When a carriage passes the end of its stroke, this piece must break the beam of a slotted optical sensor and keep it broken for the next 17 mm, until the carriage has come to rest against its buffers. From the carriage's side face and tool face, the sensor's 5 mm wide slot is centred 9.7 mm out, opens downward at 12 mm up and is closed at 20 mm up; the side face has two M3 threads 10 mm apart at 4 mm up. It travels at up to 3.9 m/s, and 300 are made a year.

The blade has to stand out from the carriage, pass under the sensor's prong and rise into its slot. A Z bent from one strip of sheet does that. It is laser cut from 1.21 mm DC01, bent twice at 1.2 mm inside radius, tumbled and zinc plated.

The foot lies flat on the carriage with two 3.4 mm holes. The web starts 9.3 mm up, above the screws' heads and 1.5 mm under the prongs. The blade's middle is 9.7 mm out, so it has 1.9 mm of air on each side in the slot. Its tip ends 18 mm up: 6 mm inside the slot and 2 mm short of its closed end.

At 40 mm long it covers the 17 mm of overrun and leaves at least 22 mm for setting the sensor further in. Both screws stay reachable from the side, because the blade turns upward.

The part in FreeCAD (millimetres):

```python
"""Sensor flag. y = 0 lies on the carriage's side face, and z = 0 is level with its tool face."""

import FreeCAD as App
import Part
from FreeCAD import Vector

CLEAR = {3: 3.4, 4: 4.5, 5: 5.5}
THIN = 1.21
PLATE = 3.04
FLAG_L = 40
FLAG_SCREWS = (-15, -5)
FLAG_SCREW_Z = 4
FLAG_FOOT_Z = 0.5
FLAG_WEB_Z = 9.3
FLAG_TIP_Z = 18
FLAG_R = 1.2
SENSOR_SLOT_Y = 6.7
FLAG_REACH = PLATE + SENSOR_SLOT_Y + THIN / 2
FAR = Vector(0, 1, 0)


def round_corners(shape, corners, radius):
    """Fillet the edges along x that pass through these (y, z) corners."""
    centres = [Vector(0, y, z) for y, z in corners]
    edges = [e for e in shape.Edges
             if any(e.CenterOfMass.distanceToPoint(c) < 1e-3 for c in centres)]
    return shape.makeFillet(radius, edges)


web_top = FLAG_WEB_Z + THIN
blade_near = FLAG_REACH - THIN
outline = [
    (0, FLAG_FOOT_Z),
    (THIN, FLAG_FOOT_Z),
    (THIN, FLAG_WEB_Z),
    (FLAG_REACH, FLAG_WEB_Z),
    (FLAG_REACH, FLAG_TIP_Z),
    (blade_near, FLAG_TIP_Z),
    (blade_near, web_top),
    (0, web_top),
    (0, FLAG_FOOT_Z),
]
section = Part.Face(Part.makePolygon([Vector(-FLAG_L / 2, y, z) for y, z in outline]))
flag = section.extrude(Vector(FLAG_L, 0, 0))

# inside and outside of the two bends
flag = round_corners(flag, [(THIN, FLAG_WEB_Z), (blade_near, web_top)], FLAG_R)
flag = round_corners(flag, [(0, web_top), (FLAG_REACH, FLAG_WEB_Z)], FLAG_R + THIN)

for x in FLAG_SCREWS:
    flag = flag.cut(Part.makeCylinder(CLEAR[3] / 2, THIN, Vector(x, 0, FLAG_SCREW_Z), FAR))

result = flag
Part.show(result)
```
